This block carries a drone's folding arm between two hub plates 35 mm apart; measured from the arm's level pivot, a 4 mm shoulder screw, the lower plate's face is 6 mm down, both plates end 13 mm inboard, and M3 screws enter 9 mm either side of centre, from below at 19 and 34 mm inboard and from above at 26 mm. The arm's two cheeks stand 26.4 mm apart with a 0.5 mm washer inside each, and at full thrust pull the pivot up with 500 N. Its latch pin, 3 × 40 mm, lies across the block 13 mm above the pivot, slides from 16 to 22.5 mm inboard (17.5 when shut) and takes 120 N upward on landing; it rides in a 5.92 mm plunger reaching 17.5 mm inboard of it, backed by a 3.8 mm spring ending 40.5 mm inboard; 1,800 a year, used outdoors.

The pivot hangs outside the plates, so its 500 N tries to peel the block off. Tipping about the inboard edge of the foot and ignoring the upper screws, the nearer lower screws see about 460 N each. A 5 mm threaded foot in 6061-T6 holds that, which printed nylon would not do reliably.

I mill it from both flanks, then anodise it. Full width, 25.4 mm, stays only at foot, head, pivot and a rib around the latch pin. The rest is a 9 mm web, which leaves 1.5 mm beside the 6 mm plunger bore.

The rib backs the pin right up to the cheeks, so it hardly bends. Its slot is 3.25 mm wide: the pin's ends may spring a little before the rib stops them, which keeps the latch from jamming. The slot's inboard end stops the pin before the plunger reaches the bore's floor. The pivot hole is 4.05 mm.

CAD program (CadQuery, mm):

```python
"""Hinge body."""

import cadquery as cq

SIDES = (1, -1)
HUB_GAP = 35
PIVOT_OUT, PIVOT_UP, PIVOT_D = 13, 6, 4
PIVOT_HOLE = PIVOT_D + 0.05
BODY_BACK, BODY_TAIL, BODY_W, BODY_WEB, BODY_FOOT, BODY_HEAD = -39, -42, 25.4, 9, 5, 4
BODY_TOP = HUB_GAP - PIVOT_UP
FOOT_SCREWS = [(x, s * 9) for x in (-19, -34) for s in SIDES]
HEAD_SCREWS = [(-26, s * 9) for s in SIDES]
BODY_WINDOW, BODY_EYE = (-26, 4, 18, 5), (-26, 21, 5)
LATCH_X = -17.5
LATCH_Z = 13
LATCH_TRAVEL = 5
LATCH_PIN_D = 3
TAKE_UP = 1.5
LATCH_SLOT_W = LATCH_PIN_D + 0.25  # room for the pin's ends to spring before the rib backs them, so that the latch cannot jam
LATCH_SLOT = (LATCH_X + (TAKE_UP - LATCH_TRAVEL) / 2, LATCH_Z, TAKE_UP + LATCH_TRAVEL + LATCH_PIN_D, LATCH_SLOT_W)
RIB_BACK, RIB_HALF = -26, 4.2
LATCH_BORE, LATCH_FLOOR = 6, BODY_TAIL + 1.5


def rounded(corners):
    """A polygon through corners (x, y, radius)."""
    points = [c[:2] for c in corners]
    sketch = cq.Sketch().polygon(points + points[:1])
    for x, y, r in corners:
        if r:
            sketch = sketch.reset().vertices(cq.selectors.NearestToPointSelector((x, y, 0))).fillet(r)
    return sketch.reset()


def hinge_body_outline():
    side = rounded([(BODY_BACK, -PIVOT_UP, 0), (0, -PIVOT_UP, 0), (0, PIVOT_UP, 0), (-PIVOT_OUT, PIVOT_UP, 3.2), (-PIVOT_OUT, 19, 2),
                    (-20, BODY_TOP, 2), (-32, BODY_TOP, 2), (BODY_TAIL, LATCH_Z + 5, 2), (BODY_TAIL, LATCH_Z - 5, 2), (BODY_BACK, 3, 7)])
    return side.circle(PIVOT_UP).clean()


def hinge_body_recess():
    """What is milled from both flanks, leaving a web between foot and head, and a rib that backs the latch pin right up to the cheeks."""
    low, high, under, over = BODY_FOOT - PIVOT_UP, BODY_TOP - BODY_HEAD, LATCH_Z - RIB_HALF, LATCH_Z + RIB_HALF
    return rounded([(BODY_BACK - 8, low, 3.2), (-8, low, 3.2), (-8, under, 3.2), (RIB_BACK, under, 2), (RIB_BACK, over, 2), (-8, over, 3.2),
                    (-8, high, 3.2), (BODY_BACK - 8, high, 3.2)])


def make_hinge_body():
    body = cq.Workplane("XZ").placeSketch(hinge_body_outline()).extrude(BODY_W / 2, both=True)

    openings = cq.Workplane("XZ").circle(PIVOT_HOLE / 2)
    for x, z, length, width in (BODY_WINDOW, LATCH_SLOT):
        openings = openings.moveTo(x, z).slot2D(length, width)
    openings = openings.moveTo(*BODY_EYE[:2]).circle(BODY_EYE[2] / 2)
    body = body.cut(openings.extrude(BODY_W, both=True))

    for side in SIDES:
        recess = cq.Workplane("XZ").workplane(offset=side * BODY_WEB / 2).placeSketch(hinge_body_recess()).extrude(side * BODY_W)
        body = body.cut(recess)

    mouth = (-PIVOT_OUT, 0, LATCH_Z)
    bore = cq.Workplane("YZ", origin=mouth).circle(LATCH_BORE / 2).extrude(LATCH_FLOOR + PIVOT_OUT)
    body = body.cut(bore)
    body = body.edges("%CIRCLE").edges(cq.selectors.NearestToPointSelector(mouth)).chamfer(0.3)

    foot_holes = cq.Workplane("XY", origin=(0, 0, -PIVOT_UP)).pushPoints(FOOT_SCREWS).circle(1.5).extrude(BODY_FOOT)
    head_holes = cq.Workplane("XY", origin=(0, 0, BODY_TOP)).pushPoints(HEAD_SCREWS).circle(1.5).extrude(-BODY_HEAD)
    return body.cut(foot_holes).cut(head_holes)


result = make_hinge_body()
```
